- Closes the rear of a tape library's controller compartment and forms the face of the pull-out controller.
- Datum: the controller's centre line (x 0, the library's side wall toward -x) and its board's top face (z 0).
- Room: x -60 (side wall) to +52.2 (drive plates), z -53 to +77.5.
- Sockets: two network jacks, 16 x 13.5 mm, centred at (-22, 6.75) and (-2, 6.75); a USB socket, 13.1 x 5.7 mm, at (20, 2.85).
- The controller's tray ends in two tabs with 3.1 mm holes at (±29.5, 24.4).
- A handle with two M4 threads 28 mm apart pulls the unit off a 28-contact connector.
- The frame behind has an opening, x ±42, z -44 to +68.5, and M3 threads at (-49, -9.75) and (-49, 34.25). Removal is without tools.
- The board gives off up to 8 W and has no fan.
- 3,000 a year.

A flat plate is enough, so I use 1 mm galvanised steel punched on a turret: every opening comes from standard tools and nothing is folded. It measures 111.5 x 129.8 mm, with 0.3 to 0.4 mm to its neighbours.

The jack openings are 0.4 mm larger than the jacks, and the USB opening 0.5 mm larger than its socket, which takes up the board's position. The handle's holes lie at the tabs' height, midway between them, so the pull goes into the tray without tipping the plate. Two 5.6 mm holes take captive thumbscrews over the frame's threads.

With no fan, air has to pass by itself. Two fields of 45 slots, 15.5 x 2.4 mm, lie below and above the controller, so warm air can leave at the top. The outermost row of each field lies against the frame, which leaves 80 slots and about 28 cm² open.

The part in CadQuery (millimetres):

```python
"""Controller plate, in the library's coordinates: x 0 is the library's centre line, z 0 its underside, and +y points out of the rear.
The brief's datum (the controller's centre line and its board's top face) lies at x -161, z 54."""

import cadquery as cq

HEIGHT = 132.5
SIDE = 222
DEPTH = 857
T = 1
MID, INNER = HEIGHT / 2, SIDE - T
PCB = 1.6
BAY = 43.4
PLATE_X = 109
BAYS = [T + BAY * k for k in range(3)]
PLATE_Z = (0.3, BAY - 0.1)
UNIT_X = 161
HANDLE_SPAN = 28
CARD_Z = 8
JACKS_X = (-183, -163)
SERVICE_X = -141

# (x, z) places on the plate
UNIT_Z = BAYS[1] + 34
CONTROL_LOCKS = [(-210, MID + s * 22) for s in (-1, 1)]
HANDLE_SCREWS = [(-UNIT_X + s * HANDLE_SPAN / 2, UNIT_Z) for s in (-1, 1)]
CONTROL_RIVETS = [(-UNIT_X + s * 29.5, UNIT_Z) for s in (-1, 1)]
VENTS = [
    (-UNIT_X + 17.5 * i, MID + s * 42 + 4 * j)
    for s in (-1, 1)
    for i in range(-2, 3)
    for j in range(-4, 5)
]

x0, x1 = 0.3 - INNER, -PLATE_X - 0.2
z0, z1 = BAYS[0] + PLATE_Z[0], BAYS[2] + PLATE_Z[1]
sill = BAYS[1] + CARD_Z + PCB

# drawn on the outer face, with the normal pointing into the plate
plate = (
    cq.Workplane("XZ", origin=(0, DEPTH, 0))
    .moveTo((x0 + x1) / 2, (z0 + z1) / 2)
    .rect(x1 - x0, z1 - z0)
    .extrude(T)
    .pushPoints(VENTS)
    .slot2D(15.5, 2.4)
    .cutBlind(T)
    .pushPoints([(x, sill + 6.75) for x in JACKS_X])
    .rect(16.4, 13.9)
    .cutBlind(T)
    .pushPoints([(SERVICE_X, sill + 2.85)])
    .rect(13.6, 6.2)
    .cutBlind(T)
    .pushPoints(CONTROL_RIVETS)
    .circle(3.1 / 2)
    .cutBlind(T)
    .pushPoints(HANDLE_SCREWS)
    .circle(4.5 / 2)
    .cutBlind(T)
    .pushPoints(CONTROL_LOCKS)
    .circle(5.6 / 2)
    .cutBlind(T)
)

result = plate
```
